On a survey drone the wing meets a curved fuselage side. This part fills the corner on the left and brings the wing's wiring inside. Distances are from the aircraft's middle plane, or aft of the wing's leading edge.

- Wing root: at 106 mm; 273 mm chord, 12% thick, 2° nose-up.
- Fuselage side: curved, 80 to 87 mm out at the wing's chord line; skin 1.2 mm, with a 52.4 x 17.4 mm window in line with the side plate's.
- Spars passing through: 22 mm at 87 mm aft and 4.4 mm over the chord line, 8 mm at 202 mm aft and 3.1 mm over it.
- Side plate inside the fuselage: 57 to 59 mm out, with a 52.2 x 17.2 mm window centred 137 mm aft and 4.6 mm over the chord line.
- Wiring: eight leads in a row 41.4 mm wide. Plugs up to 15.5 x 8.1 mm must pass.
- A 4 mm thick rubber bung closes the way in, fitted from inboard.
- Rain and rotor wash outside; air loads only.
- 150 a year.

The corner has to be filled smoothly, and the wiring led 49 mm inward past skin and side plate. A vacuum-formed fuselage half cannot draw a shape that reaches both out to the wing and in to the plate, so this is a separate part. Printing in PA12 makes fillet and duct in one piece without a tool.

The fillet is hollow with a 1.2 mm wall. It spreads further along the fuselage ahead of and below the wing than behind and above it.

The duct is 46 x 11 mm inside, which takes the 41.4 mm row of leads and lets the plugs through. Its inboard end widens to 49 x 14 mm for 5 mm, a seat with a shoulder for the 4 mm bung. With 1 mm walls that mouth measures 51 x 16 mm and passes the windows of skin and plate. A 0.4 mm chamfer leads the bung in. The spar holes are 0.4 mm over size.

The model, in CadQuery:

```python
"""Left root fairing.

x runs aft from the aircraft's nose, and the wing's leading edge lies at 353. y runs from the middle plane to the right wing, so this part lies at
negative y. z runs up from the floor."""

import math
import cadquery as cq

HULL_WALL = 1.2
BOND = 0.09  # glue line; each moulded half stops this far short of its parting plane
PLATE = 2
HULL = [(0, 0, 134, 134), (10, 23, 112, 170), (30, 40, 101, 193), (70, 59, 93, 217), (130, 76, 87, 237), (210, 89, 82, 255), (300, 95, 81, 265),
        (400, 96, 81, 268), (500, 94, 84, 266), (600, 88, 90, 262), (700, 77, 100, 258), (800, 64, 118, 253), (900, 50, 140, 249),
        (1000, 37, 164, 246), (1100, 29, 184, 245), (1170, 25.5, 192, 244), (1225, 24, 194, 242), (1260, 24, 194, 242)]
LENGTH = HULL[-1][0]
BEARER_Y = 58
INCIDENCE = 2
SPAR_X, WING_Z = 440, 217
WING_THICK = 0.12
WING_CAMBER = 0.02  # low, so that both skins draw from one flat parting plane; at 14 kg it stalls near 19 m/s
EDGE = 0.8  # half thickness of the trailing edges
ROOT_Y = 106
BOOM_Y = 408
STUB = 17
PLAN = [(ROOT_Y, 353, 626), (BOOM_Y - STUB, 367, 614)]
SPAR = (SPAR_X, 4.4, 22)
REAR_SPAR = (555, 3.1, 8)
CONNECTOR = (490, 4.6)
DUCT, DUCT_MOUTH, DUCT_WALL = (46, 11), (49, 14, 5), 1  # the harness's way through a wing root passes its plugs; the seat of its seal
WING = cq.Location((SPAR_X, 0, WING_Z), (0, INCIDENCE, 0)) * cq.Location((-SPAR_X, 0, 0))


def through(rows, x):
    """The row at x, on curves that pass through all rows and never overshoot them."""
    k = min(max(sum(r[0] <= x for r in rows) - 1, 0), len(rows) - 2)

    def rate(i, c):
        i = min(max(i, 0), len(rows) - 2)
        return (rows[i + 1][c] - rows[i][c]) / (rows[i + 1][0] - rows[i][0])

    def slope(i, c):
        p, q = rate(i - 1, c), rate(i, c)
        return 2 * p * q / (p + q) if p * q > 0 else 0

    h = rows[k + 1][0] - rows[k][0]
    t = (x - rows[k][0]) / h
    return [(1 - t) ** 2 * ((1 + 2 * t) * rows[k][c] + t * h * slope(k, c)) + t * t * ((3 - 2 * t) * rows[k + 1][c] + (t - 1) * h * slope(k + 1, c))
            for c in range(1, len(rows[0]))]


def steps(a, b, count):
    return [a + (b - a) * k / count for k in range(count + 1)]


def point(place, local):
    return cq.Vector((place * cq.Location(local)).toTuple()[0])


def outline(points):
    curve = cq.Edge.makeSpline(points, parameters=list(range(len(points))))
    return cq.Wire.assembleEdges([curve, cq.Edge.makeLine(points[-1], points[0])])


def flat_face(edges):
    return cq.Face.makeFromWires(cq.Wire.assembleEdges(edges))


def solid(faces):
    return cq.Solid.makeSolid(cq.Shell.makeShell(faces)).fix()


def closed(face):
    """The solid under a skin that runs through open sections, closed by a flat side."""
    edges = sorted(face.Edges(), key=lambda e: e.BoundingBox().xlen)
    ends, sides = edges[:2], edges[2:]
    chords = [cq.Edge.makeLine(e.endPoint(), e.startPoint()) for e in ends]
    return solid([face, flat_face(sides + chords), *(flat_face(list(pair)) for pair in zip(ends, chords))])


HULL_BY_ROOT = [(math.sqrt(r[0]), *r[1:]) for r in HULL]


def hull_row(x):
    """Half width, bottom, top, widest line, and how full the section is above and below (2 is an ellipse)."""
    half, bottom, top = through(HULL_BY_ROOT, math.sqrt(min(max(x, 0), LENGTH)))
    full = through([(0, 1), (700, 1), (1225, 0), (1400, 0)], x)[0]
    return half, bottom, top, bottom + (top - bottom) * (0.5 + 0.02 * full), 2 + 0.05 * full, 2 + 0.55 * full


def inside(x, inset):
    """The hull's row at x, inset square to the skin."""
    pick = min if inset >= 0 else max
    near = [(hull_row(x + inset * math.sin(t)), inset * math.cos(t)) for t in (steps(-1.4, 1.4, 20) if inset else [0])]
    return pick(r[0] - d for r, d in near), -pick(-r[1] - d for r, d in near), pick(r[2] - d for r, d in near), *hull_row(x)[3:]


def oval(row, turn):
    """The point (y, z) of a section at an angle from its widest line."""
    half, bottom, top, mid, above, below = row
    s, c = math.sin(turn), math.cos(turn)
    n, high = (above, top - mid) if s > 0 else (below, mid - bottom)
    r = (abs(s) ** n + abs(c) ** n) ** (-1 / n)
    return half * r * c, mid + high * r * s


def hull_side(x, z, inset=0.0):
    """y of the fuselage's right side."""
    half, bottom, top, mid, above, below = inside(x, inset)
    n, high = (above, top - mid) if z > mid else (below, mid - bottom)
    return half * max(1 - abs((z - mid) / high) ** n, 0) ** (1 / n)


def hull(inset=0.0):
    """The right half of the fuselage's body, up to the glue line; it runs on past the cone's open end."""
    nose = max(inset, 0)
    front = [nose + u * u for u in steps(0.4, 20, 70)]
    sections = []
    for x in front + steps(front[-1], LENGTH + 14 + inset, 80)[1:]:
        row = inside(x, inset)
        end = math.acos(BOND / row[0])
        section = [oval(row, a) for a in steps(-end, end, 48)]
        section[0], section[-1] = (BOND, section[0][1]), (BOND, section[-1][1])
        sections.append([cq.Vector(x, y, z) for y, z in section])
    return closed(cq.Face.makeSplineApprox(sections, tol=0.04, minDeg=3, maxDeg=3))


def wing_row(y):
    """Leading edge, trailing edge, thickness and camber of the section at y."""
    (y0, lead0, trail0), (y1, lead1, trail1) = PLAN
    t = (y - y0) / (y1 - y0)
    lead, trail = lead0 + t * (lead1 - lead0), trail0 + t * (trail1 - trail0)
    return lead, trail, WING_THICK * (trail - lead), WING_CAMBER * (trail - lead)


def level(x, y, side, inset=0.0):
    """z of the upper (side 1) or lower (-1) skin of a four-digit NACA section, inset square to it."""
    found = []
    for a in steps(-1.2, 1.2, 8) if inset else [0]:
        lead, trail, thick, camber = wing_row(y + inset * math.sin(a))
        for b in steps(-math.pi / 2, math.pi / 2, 16) if inset else [0]:
            u = min(max((x + inset * math.cos(a) * math.sin(b) - lead) / (trail - lead), 0), 1)
            half = 5 * (0.2969 * u ** 0.5 - 0.126 * u - 0.3516 * u ** 2 + 0.2843 * u ** 3 - 0.1036 * u ** 4) * (thick - EDGE) + EDGE * (u - u ** 100) ** 0.5
            arch = camber * (1 - ((u - 0.4) / (0.4 if u < 0.4 else 0.6)) ** 2)
            found.append(half + side * arch - inset * math.cos(a) * math.cos(b))
    return side * min(found)


def reach(y, inset, least):
    """From where to where along the chord a section is at least so thick."""
    lead, trail = wing_row(y)[:2]
    ends = []
    for bad, need in ((lead + inset, 0.02), (trail - inset, least)):
        good = lead + 0.3 * (trail - lead)
        for _ in range(16):
            x = (good + bad) / 2
            thick = sum(s * level(x, y, s, inset) for s in (1, -1))
            good, bad = (x, bad) if thick > need else (good, x)
        ends.append(good)
    return ends


def foil(y, inset=0.0, least=1.0):
    """The section at y from the trailing edge round the nose and back."""
    lead, trail = reach(y, inset, least)
    xs = [lead + (trail - lead) * t * t * (2 - t) for t in steps(0, 1, 22)]
    upper, lower = ([cq.Vector(x, y, level(x, y, s, inset)) for x in xs] for s in (1, -1))
    return [*upper[:0:-1], (upper[0] + lower[0]) * 0.5, *lower[1:]]


def root_fillet(root, ahead, behind, above, below, inset):
    """A fillet that runs from a root section in to the fuselage's side, and spreads so far on it."""
    runs = []
    for p, turn in zip(root, steps(0, 2 * math.pi, len(root) - 1)):
        s, c = math.sin(turn), math.cos(turn)
        q = p + cq.Vector(c * (behind if c > 0 else ahead), 0, s * (above if s > 0 else below))
        corner, foot = cq.Vector(p.x, hull_side(p.x, p.z, inset), p.z), cq.Vector(q.x, hull_side(q.x, q.z, inset) - 2, q.z)
        runs.append([p * (1 - t) ** 2 + corner * (2 * t * (1 - t)) + foot * (t * t) for t in steps(0, 1, 3)] + [cq.Vector(q.x, 2, q.z)])
    wires = [outline(list(section)) for section in zip(*runs)]
    # the foot's outline is not flat, so neither loft has end faces
    skin = cq.Solid.makeLoft(wires[:-1])
    inboard = cq.Solid.makeLoft(wires[-2:], True)
    return solid([*skin.Faces(), *inboard.Faces(), cq.Face.makeFromWires(wires[0]), cq.Face.makeFromWires(wires[-1])])


def joint_hole(x, z, d, play):
    """The hole for a tube or pin in the face of a wing joint, at the wing's x and z."""
    return cq.Workplane("XZ", origin=(x, ROOT_Y + 2, z)).circle((d + play) / 2).extrude(4.5).val().moved(WING)


DUCT_Y = BEARER_Y - PLATE / 2  # of the duct's mouth


def duct(size, grow, a, b):
    """A length of the harness's way through the wing root, from y = a to b."""
    length = (
        cq.Workplane(origin=(CONNECTOR[0], (a + b) / 2, CONNECTOR[1]))
        .box(size[0] + 2 * grow, b - a, size[1] + 2 * grow)
        .edges("|Y")
        .fillet(2 + grow)
    )
    return length.val().moved(WING)


def make_right_root_fairing():
    """The hollow fillet between fuselage and wing. 

    Its duct leads the wiring in through skin and side plate, and ends in the seat of the rubber bung, which is fitted from inboard"""
    seat = DUCT_Y + DUCT_MOUTH[2]
    outer, inner = (
        root_fillet([point(WING, p) for p in foil(ROOT_Y - inset, inset, least=1.6 if inset else 1.0)], 16, 10, 10, 15, inset)
        for inset in (0.0, HULL_WALL)
    )
    fairing = (
        cq.Workplane(obj=outer)
        .cut(inner)
        .cut(hull(-BOND))
        .union(duct(DUCT, DUCT_WALL, seat, ROOT_Y - 0.5))
        .union(duct(DUCT_MOUTH, DUCT_WALL, DUCT_Y, seat + DUCT_WALL))
        .cut(joint_hole(*SPAR, play=0.4))
        .cut(joint_hole(*REAR_SPAR, play=0.4))
        .cut(duct(DUCT, 0, DUCT_Y, ROOT_Y + 1))
        .cut(duct(DUCT_MOUTH, 0, DUCT_Y - 1, seat))
    )
    mouth = fairing.faces("<Y").val().innerWires()[0]
    return fairing.newObject(mouth.Edges()).chamfer(0.4)


def make_left_root_fairing():
    return make_right_root_fairing().mirror("XZ")


result = make_left_root_fairing()
```
